- Carries the rear wheel of a robot's track and slides to fit and tension it; 240 a year.
- Datum: the outer face of the side plate and the wheel's axis.
- Two 17 × 30 × 7 ball bearings, 16 to 23 and 45 to 52 mm out, held by a 1 mm retaining ring.
- The wheel's inner face is 14 mm out, its outer face 64, the track's middle 39.
- Slots in the plate give 13 mm of travel. Two M5 screws come through them from inside, 17 mm before and behind the axis and 11 above it.
- A 10 × 14 mm cross dowel, 22 mm above the axis, reaches 8 mm into a third slot, where a jack screw pulls it rearward.
- Worst load 1,120 N across the axis at the track's middle: two runs at 550 N, and 211 N of weight.
- Mud and water, no paint on the seats.

An axle that sits in wet mud with bare bearing seats calls for stainless steel, and 303 turns well. Journal and flange come from one bar, so the journal stands square to the face that slides on the plate.

The flange is 64 mm across and 6 mm thick. It spreads the wheel's overhung load over the plate and has room for both M5 threads and the reamed dowel hole. It leaves 8 mm to the wheel.

A 20 mm neck runs out to 16 mm and stops the first bearing. From there the journal is 17 mm, with a 1 mm groove for the ring behind the second bearing. At the step, 23 mm from the load, the bending stress is 1,120 × 23 / 482 = 53 MPa, far below the steel's yield. The jack screw sets the tension, and the two clamp screws then hold the axle.

The model, in build123d:

```python
"""Idler axle. z runs outward from the robot's middle, so the side plate's outer face lies at z = 144; the wheel's axis is z, and y points up."""

from build123d import *

HALF, SIDE_T = 134, 10  # half width between the side plates, and their thickness
SIDE_X = HALF + SIDE_T
IDLER_FLANGE, IDLER_BOLTS, JACK_UP, JACK_NUT = (64, 6), (17, 11), 22, (10, 14)
PITCH = {2: 0.4, 2.5: 0.45, 3: 0.5, 4: 0.7, 5: 0.8, 6: 1}  # ISO metric coarse
CUT = Mode.SUBTRACT
HANG = (Align.CENTER, Align.CENTER, Align.MAX)
SIDES = (1, -1)


def turned(points, edge=0.3):
    """Revolves a section of (diameter, z) about Z, with a lead-in chamfer on each square outside corner, save where a side is too short for it, as at a ring's groove."""
    section = [Vector(d / 2, z) for d, z in points]
    sense = sum(a.cross(b).Z for a, b in zip(section, section[1:] + section[:1]))
    corners = []
    for before, here, after in zip(section[-1:] + section, section, section[1:] + section[:1]):
        a, b = before - here, after - here
        if edge and here.X and abs(a.dot(b)) < 1e-6 and b.cross(a).Z * sense > 0 and min(a.length, b.length) > 3.4 * edge:
            corners += [here + a.normalized() * edge, here + b.normalized() * edge]
        else:
            corners.append(here)
    with BuildSketch(Plane.XZ) as outline:
        with BuildLine():
            Polyline(*corners, close=True)
        make_face()
    revolve(outline.sketch, axis=Axis.Z)


def drilled(places, d, depth):
    with Locations(*places):
        Cylinder(d / 2, depth, align=HANG, mode=CUT)


def tapped(places, m, depth, blind=True):
    drilled(places, m, depth)
    if blind:
        drilled(places, m - PITCH[m], depth + 2 * PITCH[m])


d, face = IDLER_FLANGE[0], SIDE_X + IDLER_FLANGE[1]
with BuildPart() as axle:  # a jack screw draws it rearward by its cross dowel; two screws clamp it from the open bay
    turned([(0, SIDE_X), (d, SIDE_X), (d, face), (20, face), (20, 160), (17, 160), (17, 196), (16, 196), (16, 197), (17, 197), (17, 199.5), (0, 199.5)])
    tapped([Pos(s * IDLER_BOLTS[0], IDLER_BOLTS[1], face) for s in SIDES], 5, IDLER_FLANGE[1], blind=False)
    drilled([Pos(0, JACK_UP, face)], JACK_NUT[0], IDLER_FLANGE[1])  # reamed

result = axle.part
```
